Cutting oil has to flood the hob of a gear hobbing machine while the hob shifts along its own axis. This part splits one hose into three jets, and rides on the slide that carries the hob. Positions are from the hob's middle.

- Slide: a flat upright cast-iron face, 110 mm behind the hob's axis, thick enough for threads.
- Jets: three copper tubes 25 x 2, which leave forward, 200 mm above the axis, one at the middle and one 70 mm to each side. The cut wanders up to 100 mm either way.
- Supply: 150 l/min at 2 bar from above, by a hose fitting with a G3/4 thread.
- Room: toward the spindle an oil union begins 112 mm from the middle.
- Chips and oil strike it constantly.

We need twelve a year.

One hose must feed three tubes in a row, and a solid bar with crossing holes does that without a welded manifold. It is S235 bright square, 60 x 60 mm, sawn to 210 mm; that ends 7 mm short of the oil union.

The inlet enters at the middle through a 20 mm hole: 2.5 l/s / 314 mm² = 8 m/s, which costs about 0.3 of the 2 bar. From there an 18.5 mm gallery runs both ways, and each side carries only a third of the flow, at 3 m/s. The gallery is drilled from one end, which an M20 x 1.5 plug closes.

Each outlet is 18 mm, opened to 25.1 mm for the first 20 mm. The tube stops on the step and is soldered in. With jets 70 mm apart, the cut is never more than 35 mm from one.

Two M8 screws hold the block to the slide. Their holes lie 20 mm below the gallery's axis, which leaves 6 mm of steel between.

The model, in OpenSCAD:

```openscad
// Nozzle block.

$fn = 96;

PLUG_D = 20;
SHIFT_FACE = -110;
eps = 0.01;

NOZZLE_AT = [SHIFT_FACE + 30, 0, 200];
NOZZLE_Y = [-70, 0, 70];  // one jet is always on the cut as the hob shifts
NOZZLE_BLOCK = [60, 210, 60];

SCREW_CLEARANCE = 9;  // M8
SCREW_Y = [-35, 35];
SCREW_Z = -20;        // from the middle of the block

INLET_X = -8;         // the inlet and the long bore meet on this line

// A hole along -z from the origin, open at the top.
module hole(d, depth) {
    translate([0, 0, -depth])
        cylinder(d = d, h = depth + eps);
}

module inlet() {
    translate([INLET_X, 0, NOZZLE_BLOCK[2] / 2]) {
        hole(26.44, 17);
        hole(20, 36);
    }
}

module plug() {
    translate([INLET_X, NOZZLE_BLOCK[1] / 2, 0])
        rotate([-90, 0, 0]) {
            hole(PLUG_D, 15);
            hole(18.5, NOZZLE_BLOCK[1] - 25);
        }
}

module outlets() {
    for (y = NOZZLE_Y)
        translate([NOZZLE_BLOCK[0] / 2, y, 0])
            rotate([0, 90, 0]) {
                hole(18, 38);
                hole(25.1, 20);  // socket
            }
}

module screws() {
    for (y = SCREW_Y)
        translate([NOZZLE_BLOCK[0] / 2, y, SCREW_Z])
            rotate([0, 90, 0])
                hole(SCREW_CLEARANCE, NOZZLE_BLOCK[0] + eps);
}

translate(NOZZLE_AT)
    difference() {
        cube(NOZZLE_BLOCK, center = true);
        inlet();
        plug();
        outlets();
        screws();
    }
```
